Side wall of a ventilated gas cabinet, 1,900 mm high, hinged door at the front. 200 a year.

Datum: outer face x = 0 (x inward), front of the door frame y = 0 (y back), floor z = 0.

- The door's sponge gasket lands on the frame's front from x 24 to 35, z 10 to 1,881, and must find a flat, unbroken face.
- Three latch keepers, 38 wide, 24 high and 4 thick, are welded behind that face from x 10 to 48, tops at z 200, 1,000 and 1,740.
- The back wall lies from y 554 to 557, its edge at x 7, and is welded to this wall.
- Floor, roof and four cross rails butt against the inner face.
- Earthquake: two 120 kg cylinders at 0.94 g push 2.2 kN through the rails into both side walls.
- Indoors; the joints must be gas-tight.

One sheet can be side, door frame and rear lap at once, which saves two long seams that would have to be tight. I take 3 mm mild steel, laser cut and bent twice on the brake, then welded and powder coated with the body.

The web is 560 deep and 1,900 high. The front flange is 36 wide, so the gasket, which ends at x 35, stays on it with 1 mm to spare. That is little, so the door has to hang true. The flange also carries the keepers, which reach 12 mm past its edge for the hooks.

The rear flange is 25 wide and overlaps the back wall by 18 for the weld. With an inside bend radius of 3, the curve ends at x 6, so the back wall's edge at x 7 lies flat against the flange.

There are no holes: everything on this side is welded on.

The part in OpenSCAD (millimetres):

```openscad
// Right wall. The origin is the middle of the outer face; x runs back, y up and z outward.
// The front of the door frame is at x = -280, and the floor at y = -950.

$fn = 96;

WALL = 3;
DEPTH = 600;
BODY_H = 1900;
FRONT_Y = 40; // front of the door frame; this and DEPTH are measured from the door's outer face
JAMB = 36;
REAR_LAP = 25;

half = (DEPTH - FRONT_Y) / 2;

// Points of an arc about c, from angle a to angle b.
function arc(c, r, a, b, n = $fn / 4) =
    [for (i = [0 : n]) c + r * [cos(a + (b - a) * i / n), sin(a + (b - a) * i / n)]];

// Sheet bent at right angles, with a leg down at each end of the web.
// The bends have radius t inside and 2 * t outside.
module folded_section(half, left, right, t) {
    bend_l = [-half + 2 * t, -2 * t];
    bend_r = [half - 2 * t, -2 * t];
    polygon(concat(
        [[-half, -left]],
        arc(bend_l, 2 * t, 180, 90),
        arc(bend_r, 2 * t, 90, 0),
        [[half, -right], [half - t, -right]],
        arc(bend_r, t, 0, 90),
        arc(bend_l, t, 90, 180),
        [[-half + t, -left]]
    ));
}

rotate([90, 0, 0])
    linear_extrude(height = BODY_H, center = true)
        folded_section(half, JAMB, REAR_LAP, WALL);
```
